A slotted optical sensor tells the wafer loader when the stage's Y axis is in place. Two vanes of 1 mm sheet shade its beam, except at a slit between them. Design the bar that holds these vanes under the fixed base plate.

Take the optical axis and the base plate's underside as datum. The base has M3 threads at x 83, y ±92.5. The beam passes 5.5 mm below the base, and the vanes must be centred on it. They cover y −80 to 80 and lie flat under the bar. Their slots, which let the slit be adjusted, are at x 83, y −72, −55, −24.5, 18 and 60.5, for M2.5 screws.

The sensor travels along y and comes as near as x 93. The microscope's carrier ends at x 70. The bar carries only the vanes' weight, in a clean room at 18 to 28 °C. Quantity: 100 a year.

The height of the beam sets the thickness. A 5 mm bar plus half of a 1 mm vane puts the vanes' middle 5.5 mm below the base, so no spacers are needed. The bar is milled from 6061-T6.

It is 14 mm wide, from x 76 to 90. That leaves 6 mm to the carrier and 3 mm to the passing sensor.

The length is 194 mm, because the two M3 screws sit outside the vanes, which end at y ±80. The bar can then be fitted or removed with its vanes on. The M3 heads are sunk 3.2 mm from below.

Five M2.5 threads go right through on the centre line, one for each vane slot. A 5 mm screw passes the 1 mm vane, holds in 4 mm of thread and stops 1 mm short of the base.

The model, in CadQuery:

```python
"""Vane bar.

The origin is on the bar's underside, at x 83, y 0 from the optical axis; z points up, and the face at z 5 meets the base.
"""

import cadquery as cq


def grid(xs, ys):
    return [(x, y) for x in xs for y in ys]


def both(size, middle=0):
    return (middle - size, middle + size)


CLEAR = {2: 2.4, 2.5: 2.9, 3: 3.4, 4: 4.5}
COUNTERBORE = {2.5: 5.2, 3: 6, 4: 8}
TOP_SINK = 3.2
BAR_W = 14
VANE_BAR_L = 194
VANE_BAR_T = 5
VANE_BAR_SCREWS = grid([0], both(92.5))
LONG_VANE, SHORT_VANE = ((-32, 80), (-24.5, 18, 60.5)), ((-80, -33.5), (-72, -55))  # each vane's ends and screws, along y

bar = (
    cq.Workplane("XY")
    .box(BAR_W, VANE_BAR_L, VANE_BAR_T, centered=(True, True, False))
    .faces("<Z")
    .workplane(origin=(0, 0, 0))
    .pushPoints(VANE_BAR_SCREWS)
    .cboreHole(CLEAR[3], COUNTERBORE[3], TOP_SINK)
    .faces(">Z")
    .workplane(origin=(0, 0, VANE_BAR_T))
    .pushPoints(grid([0], LONG_VANE[1] + SHORT_VANE[1]))
    .hole(2.5)
)

result = bar
```
